Insulation is wanted for the top of an oven chamber, in two equal layers, 300 layers a year, laid on three steel hoops that run across it and reach 250 °C, while the outer face should stay near 70 °C. From the centre of the middle hoop, the others lie 210 to front and back; the cover runs from a flange 370 in front to the rear insulation 425 behind, and out over the side insulation, whose outer faces are 433 to each side. Two lifting eyes, 88 mm long from front to back and 6 thick, stand on the outer hoops' middles; 14 mm sleeves rise at ±105 and ±315, 260 to the right; hexagon posts 8 across flats and 50 high at ±175 and ±245, 239 to the right; and 3 mm pins 200 to each side on every hoop, with one at the centre.

Both layers together may be as high as the posts, 50 mm, so each board is 25 mm thick. At about 0.09 W/mK they pass 0.09 / 0.05 × 180 K = 324 W/m² over the hoops, the thinnest place.

Each board measures 795 × 866 mm. The width carries it over the upper edges of the side insulation, so no joint there opens straight upward.

The lifting eyes must stay usable, so they pass through two slots of 96 × 24 mm. These leave 4 mm at each end and 9 mm at each side. The corners have a radius of 9 mm for the router, and with 9 mm beside the eye its square ends stay clear of them.

The other holes are close: 16 mm for the sleeves, 12 for the posts and 4 for the pins.

Ceramic fibre board bears the hoops' heat and spans the bays without sagging into them. It is sawn, routed and drilled from standard sheet.

CAD program (build123d, mm):

```python
"""Top wrap, drawn upside down: from the middle hoop's centre x runs toward the back and y to the right, so z points down."""

from build123d import *

UP = Vector(0, 0, 1)
SIDES = (-1, 1)
T = 1.5  # sheets that carry
ROOM_W = 650
ROOM_D = 762
WALL, BACK_T = 3, 4
SHELL_W = ROOM_W + 2 * WALL
BREAK_T = 8
FLANGE_T = 6
FLANGE_BACK = T + BREAK_T + FLANGE_T
LIP_DEEP = 20
MOUTH_Y = T + BREAK_T - LIP_DEEP
BACK_Y = MOUTH_Y + ROOM_D + BACK_T
HOOP_W = 100
HOOP_H = 55
SLING_W = 88
WALL_Y = (FLANGE_BACK + BACK_Y) / 2
HOOP_PITCH = (BACK_Y - FLANGE_BACK + HOOP_W) / 4
BACK_PITCH = 250
HOOPS, BACK_RIBS = ([pitch * k for k in (-1, 0, 1)] for pitch in (HOOP_PITCH, BACK_PITCH))
WALL_BAYS, BACK_BAYS = ([pitch * (k - 1.5) for k in range(4)] for pitch in (HOOP_PITCH, BACK_PITCH))  # each is heated
SIDE_HEATER, DECK_HEATER = (820, 4), (570, 3)  # length of a strip, its studs; the back wall has the decks' size
LEAD_IN, LEAD_D = 25, 14  # a loose ceramic sleeve takes the two terminal pins through the insulation
LEAD_HOLE = LEAD_D + 2
PIN_HOLE = 4
POST_HOLE = 12
POST_X = 35
POST_OFF = 21
BOARD_T, BACK_WRAP_T = 25, 30  # one board lies in each bay and two over bays and hoops; behind, the tubes leave room for one of 30
WRAP_T = 2 * BOARD_T
JACKET, BACK_JACKET = HOOP_H + WRAP_T, HOOP_H + BACK_WRAP_T
FOIL_T, FOIL_HOLE = 0.1, 36  # the earthed foil keeps well clear of the terminals
DECK_PIN_SPAN = 200


def at(point, z=UP, x=None):
    """A place, by its origin and the ways of its z and x."""
    return Plane(point, x_dir=x, z_dir=z).location


def block(x, y, z, mode=Mode.ADD):
    """A box; each size is a pair of ends, or a width about zero."""
    ends = [sorted(s) if isinstance(s, tuple) else (-s / 2, s / 2) for s in (x, y, z)]
    with Locations(tuple(a for a, b in ends)):
        Box(*(b - a for a, b in ends), align=Align.MIN, mode=mode)


def rods(d, starts, way, length, mode=Mode.ADD):
    with Locations(*[at(p, way) for p in starts]):
        Cylinder(d / 2, length, align=(Align.CENTER, Align.CENTER, Align.MIN), mode=mode)


def holes(d, starts, way, depth):
    rods(d, starts, way, depth, Mode.SUBTRACT)


def posts(heater, rows=(0,)):
    """Where the posts of the terminal brackets stand, on hoops or ribs in these rows."""
    return [(x + s * POST_X, lead(heater) - POST_OFF) for x in rows for s in SIDES]


def lead(heater):
    return heater[0] / 2 - LEAD_IN


def pin_grid(rows, span):
    """Two pins on each outer hoop or rib, three on the middle one."""
    return [(x, k * span) for x in rows for k in (-1, 0, 1) if k or not x]


DECK_PINS = pin_grid(HOOPS, DECK_PIN_SPAN)
SIDE_LEADS, DECK_LEADS, BACK_LEADS = ([(x, lead(heater)) for x in bays] for heater, bays in ((SIDE_HEATER, WALL_BAYS), (DECK_HEATER, WALL_BAYS), (DECK_HEATER, BACK_BAYS)))
DECK_SPOTS = DECK_LEADS, DECK_PINS, posts(DECK_HEATER, HOOPS[::2])
EYE_SLOT = (SLING_W + 8, 24, 9)
EYES = [(HOOPS[0], 0), (HOOPS[-1], 0)]
WRAP_X, FOIL_X = ((FLANGE_BACK - WALL_Y, BACK_Y + depth - WALL_Y) for depth in (HOOP_H, BACK_JACKET))  # x runs toward the back


def windows(size, spots, t):
    with BuildSketch() as slots:
        with Locations(*spots):
            RectangleRounded(*size)
    extrude(slots.sketch, t, mode=Mode.SUBTRACT)


def layer(x, y, t, spots):
    """A board over a wall's hoops, or the bright foil that keeps its fibres and radiant heat in."""
    block(x, y, (0, t))
    for d, starts in zip((FOIL_HOLE if t == FOIL_T else LEAD_HOLE, PIN_HOLE, POST_HOLE), spots):
        holes(d, starts, UP, t)


x = WRAP_X
t = BOARD_T

with BuildPart() as sheet:
    layer(x, SHELL_W + 2 * JACKET, t, DECK_SPOTS)
    windows(EYE_SLOT, EYES, t)

result = sheet.part
```
